- Brings 24 V, 21 mA from the circuit board to one end of a relay's winding.
- y is measured up from the board, z from the relay's middle.
- Board: 1.6 mm thick, hole 1.4 mm, at z 5.08. The pin must show at least 1 mm below and find its hole easily.
- Poured epoxy surrounds it from y 0.5 to 1.4.
- The plastic foot of the bobbin holds it from y 2.84 to 3.9. The foot's outer face is at z 5.45; the hole through it is centred at z 4.00.
- Above the foot, the 0.056 mm winding wire is wrapped on and soldered. This end is folded flat while the coil is wound, then bent up again, clear of the winding next to it.
- Wave soldered.
- 1,000,000 a year.

Brass C260 can be blanked, folded and bent back, and its tin plating takes solder. The strip is 0.5 mm thick.

The pin is 0.9 mm wide, so it measures 1.03 mm across corners in the 1.4 mm hole. It reaches 3.5 mm below the board face, 1.9 mm past the board, and ends in a 0.7 mm point.

Run straight up, its outer edge would be at z 5.53, outside the bobbin's foot. So the blank steps inward by 1.08 mm between y 0.6 and 1.45. Nearly all of the step lies in the epoxy, which then also locks the pin lengthwise.

A 0.2 mm barb on each edge, at y 3.0, bites into the foot. The tag runs up to y 8 for the wire and leans back 7 degrees, away from the winding.

CAD program (FreeCAD, mm):

```python
"""Near coil pin."""

from math import cos, radians, sin, tan

import FreeCAD as App
import Part
from FreeCAD import Vector

barb = 0.2
barb_l = 0.6
play = 0.05
length = 40
row_z = 10.16 / 2
pin_t, pin_w, pin_length, pin_point = 0.5, 0.9, 3.5, 0.7
neck_y = (0.6, 1.3)  # the pins step inward inside the seal
seal_y = 1.4
tag_z, tag_top, tag_knee, tag_lean, tag_barb_y = 4, 8, 4.55, 7, 3
crank_r = 0.4


def along(lean, distance):
    """The point so far up the tag, which leans away from the winding, toward -x."""
    return -distance * sin(radians(lean)), distance * cos(radians(lean))


def coil_pin_outline():
    """A pointed pin as (y, z) about its own middle; it steps to the barbed tag."""
    edge, tip, point = pin_w / 2, -pin_length, pin_point - pin_length
    inner, outer = tag_z - row_z - edge, tag_z - row_z + edge
    return [
        (neck_y[1], inner), (neck_y[0], -edge), (point, -edge), (tip, -edge / 3), (tip, edge / 3),
        (point, edge), (neck_y[0], edge), (neck_y[1], edge - play), (seal_y + play, outer),
        (tag_barb_y, outer), (tag_barb_y, outer + barb), (tag_barb_y + barb_l, outer),
        (tag_top, outer), (tag_top, inner),
        (tag_barb_y + barb_l, inner), (tag_barb_y, inner - barb), (tag_barb_y, inner),
    ]


def prism(points, direction):
    """The closed polygon through the points, extruded."""
    return Part.Face(Part.makePolygon(points + points[:1])).extrude(direction)


def fillet_at(shape, point, radius):
    """Round the edge whose middle is nearest to the point."""
    edge = min(shape.Edges, key=lambda e: e.CenterOfMass.distanceToPoint(point))
    return shape.makeFillet(radius, [edge])


def make_coil_pin():
    """It is pressed in straight. Its tag is folded out flat for winding, wrapping and soldering, and then bent up."""
    half = pin_t / 2
    dx, dy = along(tag_lean, tag_top - tag_knee)
    tip_x, tip_y = dx, tag_knee + dy
    across_x, across_y = half * cos(radians(tag_lean)), half * sin(radians(tag_lean))
    rise = half * tan(radians(tag_lean / 2))
    outside, inside = (half, tag_knee + rise), (-half, tag_knee - rise)

    profile = [
        (-half, -pin_length),
        (half, -pin_length),
        outside,
        (tip_x + across_x, tip_y + across_y),
        (tip_x - across_x, tip_y - across_y),
        inside,
    ]
    strip = prism([Vector(x, y, -row_z) for x, y in profile], Vector(0, 0, 2 * row_z))
    strip = fillet_at(strip, Vector(*outside, 0), crank_r + pin_t)
    strip = fillet_at(strip, Vector(*inside, 0), crank_r)

    outline = prism([Vector(-length / 2, y, z) for y, z in coil_pin_outline()], Vector(length, 0, 0))
    return strip.common(outline)


result = make_coil_pin()
Part.show(result)
```
